We need 4,000 encoder shafts a year. Each links a machine's coupling to the code disc, indoors, at up to 5,000 rpm. Take z rearward from the encoder's mounting face, in mm.

- Coupling: 8 mm bore, set screw 5 mm from the shaft's end. It needs 12 mm of shaft ahead of the bracket, whose front is at z = -8; its bore ends at z = -25.
- Two 608 bearings, inner rings 8 mm bore and 12.5 mm outside, at z = -7 to 0 and 7 to 14, with a loose spacer between. Both must be tight on the shaft. A spring pushes the front ring forward and the rear ring must follow, with 50 N.
- Disc carrier: bore 6 H7, seated at z = 16 through a shim. Its M3 set screw is at z = 20.2, on the same side as the coupling's.
- The shaft must end before z = 25.

The coupling loads it with 80 N radially at its screw and 40 N axially.

Stainless 303 turns cleanly and needs no plating. The shaft is turned, then ground on its fits, and the flats are milled last.

The journal is 8.005 mm for a light press in both bearings. The coupling end is 7.99 mm, so the bearings slide freely over it. An 11 mm collar from z = 14 to 16 stops the rear ring and seats the disc carrier; it stays inside the ring's 12.5 mm shoulder. Ahead of the front ring a standard 8 mm circlip takes the spring force, in a groove 7.6 mm in diameter and 0.9 mm wide. Bending there is 80 × 10.1 / 43 = 19 MPa, about 60 MPa with the notch.

The tip at z = -22 gives the coupling 14 mm. Its flat is 0.5 mm deep and 10 mm long. The 5.99 mm tail ends at 23.5 and has a 5.5 mm flat on the same side. A relief on each side of the collar lets the grinding wheel run out.

The part in build123d (millimetres):

```python
"""Shaft."""

import math
from build123d import *

EDGE = 0.3  # edge break
BEARING_BORE = 8
BEARING_W = 7
BEARING_SPAN = 14  # centre to centre
BOSS_L = 7
REAR_BEARING_Z = BEARING_SPAN - BOSS_L
TURRET_Z = REAR_BEARING_Z + BEARING_W
SHAFT_D, SHAFT_L = BEARING_BORE - 0.01, 15  # 8 g6, takes the coupling
FLAT_L, FLAT_DEPTH = 10, 0.5
JOURNAL_D = BEARING_BORE + 0.005  # 8 k5
COLLAR_D, COLLAR_L = 11, 2
HUB_BORE = 6  # H7
TAIL_D, TAIL_L, TAIL_FLAT_L = HUB_BORE - 0.01, 7.5, 5.5  # 6 g6
TIP_Z = -BOSS_L - SHAFT_L
TAIL_Z = TURRET_Z + COLLAR_L
END_Z = TAIL_Z + TAIL_L
GROOVE_D, GROOVE_W = 7.6, 0.9
CLIP_T = 0.8
CLIP_Z = -BOSS_L - CLIP_T
GROOVES = [(CLIP_Z, GROOVE_D), (TURRET_Z - GROOVE_W, GROOVE_D), (TAIL_Z, HUB_BORE - 0.4)]  # then two grinding reliefs
BEYOND = (Align.MIN, Align.CENTER, Align.MIN)  # a box that cuts a flat


def half_section(*corners):
    """The outline of a round piece, from (diameter, z) corners."""
    return Face(Wire.make_polygon([(d / 2, 0, z) for d, z in corners]))


def circles(builder, *corners):
    """The circular edges at these (diameter, z) corners."""
    return [e for e in builder.edges().filter_by(GeomType.CIRCLE)
            if any(math.dist((2 * e.radius, e.arc_center.Z), corner) < 0.001 for corner in corners)]


with BuildPart() as shaft:
    revolve(half_section(
        (0, TIP_Z), (SHAFT_D, TIP_Z), (SHAFT_D, CLIP_Z), (JOURNAL_D, CLIP_Z), (JOURNAL_D, TURRET_Z),
        (COLLAR_D, TURRET_Z), (COLLAR_D, TAIL_Z), (TAIL_D, TAIL_Z), (TAIL_D, END_Z), (0, END_Z)), Axis.Z)
    chamfer(circles(shaft, (SHAFT_D, TIP_Z), (TAIL_D, END_Z), (COLLAR_D, TAIL_Z)), EDGE)
    for z, d in GROOVES:
        with BuildSketch(Plane.XY.offset(z)):
            Circle(COLLAR_D / 2)
            Circle(d / 2, mode=Mode.SUBTRACT)
        extrude(amount=GROOVE_W, mode=Mode.SUBTRACT)
    for d, z, length in (BEARING_BORE, TIP_Z, FLAT_L), (HUB_BORE, END_Z - TAIL_FLAT_L, TAIL_FLAT_L):  # flats for set screws
        with Locations((d / 2 - FLAT_DEPTH, 0, z)):
            Box(d, d, length, align=BEYOND, mode=Mode.SUBTRACT)

result = shaft.part
```
